Hold a quadcopter's video antenna at the tail, leaning back at 50° from level. In mm, x sideways from the centreline, y rearward from the body's centre, z up from the ground:

- Two hexagon posts, 3.5 across corners, stand at (±9, 56.5) and end at the roof's underside, z = 42.5. Plates in front of them, 8.5 to 10.5 from the centreline, reach back to y = 53.45 over the top 5 mm; a shoulder lower down catches what sits on the posts.
- The antenna's stem is 2.4 thick. Its lower end belongs at x = 0, y = 46.5, z = 33.8, and it leaves through a notch in the roof.
- A 1.8 mm lead with a plug already crimped on comes out of that lower end. The tail is open to the rear.

The antenna weighs 4 g, but its ball, 63 mm up the stem, gets knocked in every tumble. 500 a year; the antenna must be replaceable.

A slanted tube between two upright sleeves has no single parting direction, and 500 a year would not repay a mould with slides. I print it in PA12 powder, which is also tough and springy enough for snap grips.

The sleeves are 5 mm high with 1 mm walls. Their bores are 0.1 mm under the posts' corners, and a slit lets each one spring open and grip. The roof above and the shoulders below keep them in place, so no screw is needed. A V-shaped yoke joins them to the tube.

The tube is 5.2 mm across with a 2.3 mm bore, a light squeeze on the stem. It is 8.9 mm long, as much as fits: its upper rim ends 0.2 mm under the roof. The crimped plug can't be threaded through, so a 1.9 mm slot along the tube's rear lets the 1.8 mm lead in sideways. A small cable tie round the tube then closes it on the stem.

The model, in FreeCAD:

```python
"""Antenna mount. Two slit sleeves, caught between tail plates and top plate, a yoke, and a raked tube that a tie closes on the antenna"""

import FreeCAD as App
import Part
from FreeCAD import Vector

FOOT_H = 5
ARM_T = 4
BOTTOM_T = 1.5
BAY_H = 32  # between bottom and top plate
ARM_Z = FOOT_H  # underside of the arms
MOTOR_Z = ARM_Z + ARM_T  # top of the arms, underside of the bottom plate
DECK_Z = MOTOR_Z + BOTTOM_T
ROOF_Z = DECK_Z + BAY_H
TAIL_STANDOFF_AT = (9, 56.5)
STANDOFF_D = 3.5
ANTENNA_D = 2.4
ANTENNA_RAKE = 50
ANTENNA_ROOT = (46.5, 33.8)
MOUNT_H, MOUNT_WALL, MOUNT_GRIP, MOUNT_SLIT = 5, 1, 0.1, 1
SOCKET_D = 5.2
SOCKET_L = 8.9
SOCKET_SLOT = 1.9


def pair(x, y):
    return [(x, y), (-x, y)]


def symmetric(half, z):
    """The outline whose +x half runs through these corners."""
    corners = half + [(-x, y) for x, y in reversed(half)]
    points = [Vector(x, y, z) for x, y in corners]
    return Part.Face(Part.makePolygon(points + points[:1]))


def antenna_axis():
    """The placement at the antenna's lower end, with z along its stem."""
    return App.Placement(Vector(0, *ANTENNA_ROOT), App.Rotation(Vector(1, 0, 0), ANTENNA_RAKE - 90))


x, y = TAIL_STANDOFF_AT
base_z = ROOF_Z - MOUNT_H

yoke = symmetric([(3, y - 8), (x - 1, y - 1.5), (x - 1, y + 1), (2.5, y - 3)], base_z).extrude(Vector(0, 0, MOUNT_H))
sleeves = [Part.makeCylinder(STANDOFF_D / 2 + MOUNT_WALL, MOUNT_H, Vector(px, py, base_z)) for px, py in pair(x, y)]

socket = Part.makeCylinder(SOCKET_D / 2, SOCKET_L)
bore = Part.makeCylinder((ANTENNA_D - MOUNT_GRIP) / 2, 20)
slot = Part.makeBox(SOCKET_SLOT, SOCKET_D, 20, Vector(-SOCKET_SLOT / 2, 0, 0))  # the lead slips in from the open tail
for shape in (socket, bore, slot):
    shape.Placement = antenna_axis()

mount = yoke.multiFuse(sleeves + [socket]).removeSplitter()
mount = mount.cut(bore).cut(slot)
for px, py in pair(x, y):
    mount = mount.cut(Part.makeCylinder((STANDOFF_D - MOUNT_GRIP) / 2, MOUNT_H, Vector(px, py, base_z)))
    mount = mount.cut(Part.makeBox(MOUNT_SLIT, STANDOFF_D, MOUNT_H, Vector(px - MOUNT_SLIT / 2, py, base_z)))

result = mount.removeSplitter()
Part.show(result)
```
